Lift for a small indoor quadcopter comes from four rotors, two of which turn anticlockwise seen from above; this is the propeller for those two, 100,000 a year. It goes on a plain 1.0 mm steel shaft that stands 5.1 mm above a 2.8 mm motor neck, whose top is the datum, and it turns in a round duct whose bore radius grows from 21.3 mm at 3.9 mm below the datum to 22 mm at 3.4 mm above it. It gives 0.1 N in hover and 0.6 N at full throttle, where it turns at 50,000 rpm and takes 3 mN m. Owners replace it themselves after crashes, so it must come off and go on without glue.

Small diameter and high speed call for wide, thin blades. I use four at 40 mm diameter, which leaves about 1.9 mm to the duct.

It is injection moulded in PA6. Our moulders fill that from 0.6 mm, against 0.9 for ABS, so the aerofoil can thin from 0.75 mm at mid span to 0.62 at the tip.

At 50,000 rpm (5,236 rad/s) a blade of about 0.075 g, centred 11 mm out, pulls with 0.000075 x 0.011 x 5236² = 23 N. Over about 6 mm² at the root that is 4 MPa. Bending adds to it, so the root has 0.5 mm fillets.

The domed hub is hollow, with 0.9 mm walls to save mass. A rib near each blade root ties the skirt to the central boss.

The bore is 1.15 mm wide, with four V ribs whose crests leave 0.9 mm. The shaft flattens them, which gives a firm grip without a tight tolerance on the whole bore.

The model, in FreeCAD:

```python
"""Propeller CCW."""

import math
import FreeCAD as App
import Part
from FreeCAD import Vector

DRAFT, LEAST_DRAFT = 1, 0.7
SHAFT_D = 1
PROP_D, BLADES = 40, 4
HUB_R, HUB_SHOULDER, HUB_HIGH, HUB_WALL = 4.8, 4.9, 7.3, 0.9
HUB_BOSS, HUB_BORE, HUB_BORE_DEEP, HUB_MOUTH = 3.1, 1.15, 5.6, 1.5
CRUSH_RIBS, CRUSH, CRUSH_SIDE = 4, 0.1, 0.4  # the shaft flattens the crests of V ribs in the bore, which stand 0.1 tight
HUB_RIB, HUB_RIB_TURN = 0.9, -10  # a rib behind each blade's root ties the skirt to the boss
ROOT_GAP = 48  # the bearing of the gap between two roots
BLADE_TAIL, TRAILING_BEVEL, ROOT_FILLET = 0.38, 0.7, 0.5  # the section thins toward its tail, and is bevelled there to a sharp edge
BLADE = [
    (3, (2.3, 4.4), (-2.5, 1.2), 0.2, 1.2),
    (6.2, (4.8, 4.6), (-2.6, 0.8), 0.35, 0.95),
    (10.8, (5, 4.1), (-2.5, 0.95), 0.35, 0.75),
    (15.4, (4, 3.35), (-2.4, 1.3), 0.25, 0.66),
    (math.sqrt((PROP_D / 2) ** 2 - 2.3**2), (2, 2.9), (-2.3, 1.85), 0.1, 0.62),  # the thinnest tip that fills
]
ORIGIN, Z = Vector(0, 0, 0), Vector(0, 0, 1)


def lean(high, angle=DRAFT):
    return high * math.tan(math.radians(angle))


def blade_point(station, share, side):
    """The point at a share of the chord, on the upper (1) or lower (-1) face of the aerofoil, a NACA four-digit section."""
    x, lead, trail, camber, thick = station
    chord = Vector(x, *trail) - Vector(x, *lead)
    up = Vector(0, chord.z, -chord.y).normalize()
    fullness = 2.969 * math.sqrt(share) - 1.26 * share - 3.516 * share**2 + 2.843 * share**3 - 1.036 * share**4
    half = ((thick - 0.3 * BLADE_TAIL) * fullness + BLADE_TAIL * share) / 2
    return Vector(x, *lead) + chord * share + up * (4 * camber * share * (1 - share) + side * half)


def blade():
    sections = []
    for station in BLADE:
        lead, trail = Vector(station[0], *station[1]), Vector(station[0], *station[2])
        shares = [(k / 8) ** 2 * (1 - TRAILING_BEVEL / math.dist(station[1], station[2])) for k in range(1, 9)]
        upper, lower = ([blade_point(station, share, side) for share in shares] for side in (1, -1))
        aerofoil = Part.BSplineCurve()
        aerofoil.interpolate([*reversed(upper), lead, *lower])
        sections.append(Part.Wire([
            aerofoil.toShape(),
            Part.LineSegment(lower[-1], trail).toShape(),
            Part.LineSegment(trail, upper[-1]).toShape(),
        ]))
    return Part.makeLoft(sections, True, False, False, 8)


def hub(wall=0):
    """The domed hub, or with a wall the hollow in it."""
    foot, shoulder = HUB_R - wall, HUB_R - wall - lean(HUB_SHOULDER)
    top = HUB_HIGH - wall
    side = Part.makePolygon([Vector(0, 0, top), ORIGIN, Vector(foot, 0, 0), Vector(shoulder, 0, HUB_SHOULDER)])
    crown = Part.BezierCurve()
    crown.setPoles([
        Vector(shoulder, 0, HUB_SHOULDER),
        Vector(shoulder - 0.05, 0, (HUB_SHOULDER + top) / 2),
        Vector(shoulder / 2, 0, top),
        Vector(0, 0, top),
    ])
    dome = Part.Face(Part.Wire([*side.Edges, crown.toShape()])).revolve(ORIGIN, Z, 360)
    if wall:
        dome = dome.cut(Part.makeCone(HUB_BOSS / 2, HUB_BOSS / 2 + lean(HUB_HIGH), HUB_HIGH))
        low, high = HUB_RIB / 2, HUB_RIB / 2 + lean(HUB_HIGH, LEAST_DRAFT)
        profile = Part.makePolygon([
            Vector(-HUB_R, low, 0),
            Vector(-HUB_R, high, HUB_HIGH),
            Vector(-HUB_R, -high, HUB_HIGH),
            Vector(-HUB_R, -low, 0),
            Vector(-HUB_R, low, 0),
        ])
        rib = Part.Face(profile).extrude(Vector(2 * HUB_R, 0, 0))
        for k in range(BLADES // 2):
            dome = dome.cut(rib.rotated(ORIGIN, Z, HUB_RIB_TURN + k * 360 / BLADES))
    return dome


def blade_on_hub():
    """One blade, blended into its share of the hub."""
    share = hub().rotated(ORIGIN, Z, 180).fuse(blade())
    root = [
        e for e in share.Edges
        if not e.Degenerated and isinstance(e.Curve, Part.BSplineCurve)
        and e.BoundBox.XMin > 0 and e.BoundBox.XMax < HUB_R + 1
    ]
    share = share.makeFillet(ROOT_FILLET, root)
    sector = Part.makeCylinder(PROP_D, HUB_HIGH + 2, Vector(0, 0, -1), Z, 360 / BLADES)
    return share.common(sector.rotated(ORIGIN, Z, ROOT_GAP - 360 / BLADES))


def make_propeller_ccw():
    share = blade_on_hub()
    shares = [share.rotated(ORIGIN, Z, k * 360 / BLADES) for k in range(BLADES)]
    propeller = shares[0].multiFuse(shares[1:]).removeSplitter()
    propeller = propeller.cut(hub(HUB_WALL))

    bore = Part.makeCylinder(HUB_BORE / 2, HUB_BORE_DEEP)
    crush_rib = Part.makeBox(CRUSH_SIDE, CRUSH_SIDE, HUB_BORE_DEEP).rotated(ORIGIN, Z, -45)
    crush_rib = crush_rib.translated(Vector((SHAFT_D - CRUSH) / 2, 0, 0))
    for k in range(CRUSH_RIBS):
        bore = bore.cut(crush_rib.rotated(ORIGIN, Z, k * 360 / CRUSH_RIBS))
    propeller = propeller.cut(bore)
    return propeller.cut(Part.makeCone(HUB_MOUTH / 2, SHAFT_D / 2 - CRUSH, 0.6))


result = make_propeller_ccw()
Part.show(result)
```
